- Holds the top of a drone's landing leg under the body plate.
- Datum: the point where the leg's axis meets the plate's flat underside. The leg leans outward by 9° going down.
- The leg is a 20 mm carbon tube. A 4.2 mm cross hole, running fore and aft, lies 21 mm below its top end.
- The plate has four holes for M4 screws from above: 19 mm inboard at ±15 mm, and 2 mm outboard at ±17 mm. The screws reach 6 mm below the plate. The plate ends 8.8 mm outboard of the datum.
- A hard landing pushes up with 294 N at the foot, 61 mm outboard of the datum.
- The leg must come off for repair.
- Outdoors, on rough grass. Quantity: 300 a year.

The landing load tries to tip the socket about the plate's outboard edge, 8.8 mm from the datum. That is 294 × 52 mm = 15 N·m, and the inboard screws, 27.8 mm from that edge, hold it with about 275 N each. The flange therefore reaches 25 mm inboard and only half as far outboard, where its last 5 mm stand out past the plate and bear on nothing.

I mill it from 6061 billet. The flange's top is cut at 9° to the bore, so the lean is built in and the plate stays flat. The same cut makes the flange thickest inboard, where the screws pull: about 10 mm of thread there and nearly 7 mm at the outer pair.

The bore is 20.05 mm and 38 mm deep, with a chamfered mouth, and it ends 2 mm below the flange, which stays solid.

A 4.2 mm cross hole takes an M4 bolt. Two flats, 23.6 mm apart, seat its head and nut. The bolt runs fore and aft, so its hole lies where the leg's sideways bending is least.

The model, in OpenSCAD:

```openscad
// Leg socket. Origin at the datum; z runs up the leg, 9 degrees off the plate's upright, and x outboard.

$fn = 96;
eps = 0.01;

LEAD_IN = 0.6;  // the chamfer at the mouth of a seat
LEG_D = 20;
LEG_LEAN = 9;
LEG_SEAT = -9;
LEG_BOLT_Z = -30;
LEG_FLATS = 23.6;
LEG_SCREWS = [[-19, -15], [-19, 15], [2, -17], [2, 17]];

// A bore down from the origin.
module hole(d, depth) {
    translate([0, 0, -depth])
        cylinder(d = d, h = depth + eps);
}

// A bore with a chamfered mouth.
module seat(d, depth, lead = LEAD_IN) {
    hole(d, depth);
    translate([0, 0, -lead])
        cylinder(r1 = d / 2, r2 = d / 2 + lead + eps, h = lead + eps);
}

// Where the leg socket meets the lower plate.
module leg_face() {
    rotate([0, LEG_LEAN, 0])
        children();
}

module flange() {
    difference() {
        translate([-6, 0, -7])
            linear_extrude(14)
                offset(r = 6)
                    square([39 - 2 * 6, 45 - 2 * 6], center = true);
        leg_face()
            translate([-40, -40, 0])
                cube([80, 80, 20]);
    }
}

module sleeve() {
    translate([0, 0, -47])
        linear_extrude(40 + eps)
            intersection() {
                circle(r = 13.3);
                square([30, LEG_FLATS], center = true);
            }
}

difference() {
    union() {
        flange();
        sleeve();
    }
    translate([0, 0, -47])
        rotate([180, 0, 0])
            seat(LEG_D + 0.05, 47 + LEG_SEAT);
    translate([0, LEG_FLATS / 2, LEG_BOLT_Z])
        rotate([-90, 0, 0])
            hole(4.2, LEG_FLATS + eps);
    leg_face()
        for (p = LEG_SCREWS)
            translate(p)
                hole(4, 12);
}
```
